Three valves and a vacuum gauge need a front panel above the doors of a benchtop oven. Take depths forward from the cabinet's front frame, heights from its underside and widths from the centreline. The doors end at height 589.5 and stand 64 mm forward, with their outer vertical edges cut back 24 mm at 45 degrees, a line the panel should continue. The cabinet is 520 mm wide. Its top sheet has its underside at 708.8 and fixes 57 mm forward at ±110; the frame fixes at ±246, heights 613 and 663. Valve necks of 14 mm diameter sit at height 651, at 190, 130 and 70 right, and reach 50 mm back. The gauge's 63 mm case sits at 120 left on the same height, with three evenly spaced screws on a 38 mm radius, one of them straight above its centre. The panel bears the hand's turning of 26 mm knobs. 300 a year are needed.

I fold one strip of 1.2 mm 304 stainless round the front, so that no seam shows. It is laser-cut and bent from the ends inward. It stands 68 mm forward, which houses the valves' 50 mm reach, and its corners are cut back 25 mm at 45 degrees to continue the doors' line.

The strip runs from height 593 to 708.8, which leaves 3.5 mm above the doors. At each end a 22 mm flange turns inward against the frame and takes two screws in 3.3 mm pilots. A third flange, 22 mm deep and 396 mm long, folds back under the top sheet. It stiffens the long edge and takes the top's two screws; reliefs at its ends keep the bend from tearing.

Valve holes are 14.5 mm and the gauge hole 64 mm, so both pass with little play. The gauge's screws form their thread in 2.7 mm pilots.

CAD program (FreeCAD, mm):

```python
"""Upper fascia."""

import math

import FreeCAD as App
import Part
from FreeCAD import Vector

WIDTH = 520
HEIGHT = 710
SKIN = 1.2
FRAME_T = 1.5
FLANGE = 22
SIDE = WIDTH / 2
CEILING = HEIGHT - SKIN
NOSE = 68
CHAMFER = 25
UPPER_Z = 593
TOP_FLANGE_Y = 198
RELIEF = 2
SCREW_INSET, TOP_SCREW_Y = 11, (-110, 110)
PILOT = 3.3
SMALL_PILOT = 2.7
FASCIA_SCREW_Y, UPPER_SCREW_Z = (-246, 246), (613, 663)
VALVE_Y = (-190, -130, -70)
VALVE_Z = 651
GAUGE_Y, GAUGE_D, GAUGE_SCREW_R = 120, 63, 38
BONNET_D = 14


def rounded(points, radius):
    """Edges of an open line through the points, with its corners rounded."""
    edges = []
    start = points[0]
    for before, corner, after in zip(points, points[1:], points[2:]):
        a = (before - corner).normalize()
        b = (after - corner).normalize()
        half = a.getAngle(b) / 2
        first = corner + a * (radius / math.tan(half))
        last = corner + b * (radius / math.tan(half))
        middle = corner + (a + b).normalize() * (radius / math.sin(half) - radius)
        edges.append(Part.LineSegment(start, first).toShape())
        edges.append(Part.Arc(first, middle, last).toShape())
        start = last
    edges.append(Part.LineSegment(start, points[-1]).toShape())
    return edges


def folded(t, *corners):
    """Section of folded sheet, which lies and bends to the left of a line through the corners; inside radius t."""
    outer = [Vector(x, y, 0) for x, y in corners]
    normals = [Vector(a.y - b.y, b.x - a.x, 0).normalize() for a, b in zip(outer, outer[1:])]
    inner = [
        p + (m + n) * (t / (1 + m.dot(n)))
        for p, m, n in zip(outer, normals[:1] + normals, normals + normals[-1:])
    ]
    edges = rounded(outer, 2 * t)
    edges.append(Part.LineSegment(outer[-1], inner[-1]).toShape())
    edges += rounded(inner[::-1], t)
    edges.append(Part.LineSegment(inner[0], outer[0]).toShape())
    return Part.Face(Part.Wire(edges))


# Plan of the fascia's outside, anticlockwise
half = [(-NOSE, CHAMFER - SIDE), (CHAMFER - NOSE, -SIDE), (0, -SIDE)]
nose = [(x, -y) for x, y in reversed(half)] + half

fascia = folded(SKIN, (0, SIDE - FLANGE), *nose, (0, FLANGE - SIDE))
fascia.translate(Vector(0, 0, UPPER_Z))
fascia = fascia.extrude(Vector(0, 0, CEILING - UPPER_Z))

# relief at both ends of the top flange
relief_y = TOP_FLANGE_Y + RELIEF
relief = Part.makeBox(SKIN, 2 * relief_y, 10, Vector(-NOSE, -relief_y, CEILING - 5))
relief = relief.makeFillet(RELIEF - 0.5, [e for e in relief.Edges if e.BoundBox.XLength > SKIN / 2])
fascia = fascia.cut(relief)

top_flange = folded(SKIN, (FLANGE - NOSE, CEILING), (-NOSE, CEILING), (-NOSE, UPPER_Z))
top_flange.rotate(Vector(0, 0, 0), Vector(1, 0, 0), 90)
top_flange.translate(Vector(0, -TOP_FLANGE_Y, 0))
top_flange = top_flange.extrude(Vector(0, 2 * TOP_FLANGE_Y, 0))
fascia = fascia.fuse(top_flange).removeSplitter()

holes = [
    Part.makeCylinder(PILOT / 2, 5, Vector(FRAME_T, y, z), Vector(-1, 0, 0))
    for z in UPPER_SCREW_Z
    for y in FASCIA_SCREW_Y
]
holes += [
    Part.makeCylinder(PILOT / 2, 5, Vector(SCREW_INSET - NOSE, y, HEIGHT), Vector(0, 0, -1))
    for y in TOP_SCREW_Y
]
holes += [
    Part.makeCylinder(BONNET_D / 2 + 0.25, 5, Vector(-NOSE, y, VALVE_Z), Vector(1, 0, 0))
    for y in VALVE_Y
]
gauge = Vector(-NOSE, GAUGE_Y, VALVE_Z)
holes.append(Part.makeCylinder(GAUGE_D / 2 + 0.5, 5, gauge, Vector(1, 0, 0)))
for angle in (90, 210, 330):
    a = math.radians(angle)
    place = gauge + Vector(0, math.cos(a), math.sin(a)) * GAUGE_SCREW_R
    holes.append(Part.makeCylinder(SMALL_PILOT / 2, 5, place, Vector(1, 0, 0)))

result = fascia.cut(holes)
Part.show(result)
```
